This plate carries a 22 kg servo motor on a machine and lets the belt be tensioned. Datum: shaft axis and the motor's mounting face, which is flush with the machine's face.

- Motor: pilot 114.3 h7, 3.2 mm high; four M12 screws on a 200 mm circle, on the diagonals, coming from the motor's side and reaching 12.5 mm past the face.
- Pulley: hub 58 mm across from 14 mm in front of the face; flanges 80 mm across from about 32 mm.
- Machine: six M8 screws, 166 and 217 mm from the shaft along the belt, at heights +89.5, +23 and -89.5 mm. Take-up at least 18 mm.
- A smaller motor: four M8 screws on a 105 mm square.

Belt pull is 1600 N, 55 mm in front of the face, toward the machine's screws; end thrust is 800 N, either way. Room: 225 mm high, 105 mm to one side of the shaft, 275 mm to the other. Workshop dust and spray. 5,000 a year.

The M12 screws reach only 12.5 mm past the face, too little for plate and nut, so the plate itself is threaded. That points to steel, 15 mm thick, which gives the full 12.5 mm of engagement and keeps the screw tips below the front. S235 is laser cut, then tapped and milled.

Pull and forward thrust bend the plate with 1600 x 47.5 + 800 x 177 = 218,000 N mm at the first screws. Across the three slots there, (203 - 30) x 15² / 6 = 6490 mm³ gives 34 MPa.

A recess 114.4 mm across and 4 mm deep takes the pilot with 0.8 mm left at its floor. In front of it the opening narrows to 66 mm, which clears the hub by 4 mm all round and keeps most belt dust off the shaft seal.

The slots are 10 mm wide and lie along the belt. Upper and lower ones are 29 mm long, so an M8 screw travels 21 mm; the middle ones are 34 mm. Edges are chamfered by 1 mm in front and 0.5 mm behind, since hands meet them at every swap.

The model, in CadQuery:

```python
"""Mounting plate."""

import math
import cadquery as cq

EDGE_BREAK = 0.5  # on cut edges that a hand meets
PLATE_LONG, PLATE_HIGH, PLATE_T = 343, 203, 15
PLATE_NEAR = 91  # from the shaft to the near end
PLATE_EDGE, PLATE_CORNER_R = 1, 1.5  # the chamfer on the pulley's side, and the four corners
PLATE_BORE = 66
RECESS_D, RECESS_DEEP = 114.4, 4  # takes the motor's pilot
SPARE_SQUARE, SPARE_M = 105, 8  # tapped holes for a smaller motor
SLOT_W = 10
SLOT_COLUMNS = (166, 217)
SLOT_ROWS = ((89.5, 29), (23, 34), (-89.5, 29))  # height over the shaft, length
BOLT_CIRCLE = 200
BOLT_M = 12


def polar(r, angle):
    return r * math.cos(math.radians(angle)), r * math.sin(math.radians(angle))


def pinwheel(x, y):
    return [(x, y), (-y, x), (-x, -y), (y, -x)]


def square(side):
    return pinwheel(side / 2, side / 2)


BOLTS = pinwheel(*polar(BOLT_CIRCLE / 2, 45))

plate = (
    cq.Workplane("XY")
    .center(PLATE_LONG / 2 - PLATE_NEAR, 0)
    .rect(PLATE_LONG, PLATE_HIGH)
    .extrude(PLATE_T)
    .edges("|Z")
    .fillet(PLATE_CORNER_R)
    .faces(">Z")
    .workplane(origin=(0, 0, 0))
    .hole(PLATE_BORE)
)
for y, length in SLOT_ROWS:
    plate = (
        plate.faces(">Z")
        .workplane(origin=(0, 0, 0))
        .pushPoints([(x, y) for x in SLOT_COLUMNS])
        .slot2D(length, SLOT_W)
        .cutThruAll()
    )
plate = plate.faces(">Z").edges().chamfer(PLATE_EDGE)
plate = plate.cut(cq.Workplane("XY").circle(RECESS_D / 2).extrude(RECESS_DEEP))
plate = plate.faces("<Z").edges().chamfer(EDGE_BREAK)
for places, m in ((BOLTS, BOLT_M), (square(SPARE_SQUARE), SPARE_M)):
    plate = (
        plate.faces(">Z")
        .workplane(origin=(0, 0, 0))
        .pushPoints(places)
        .cskHole(m, m + 1, 90)
    )

result = plate
```
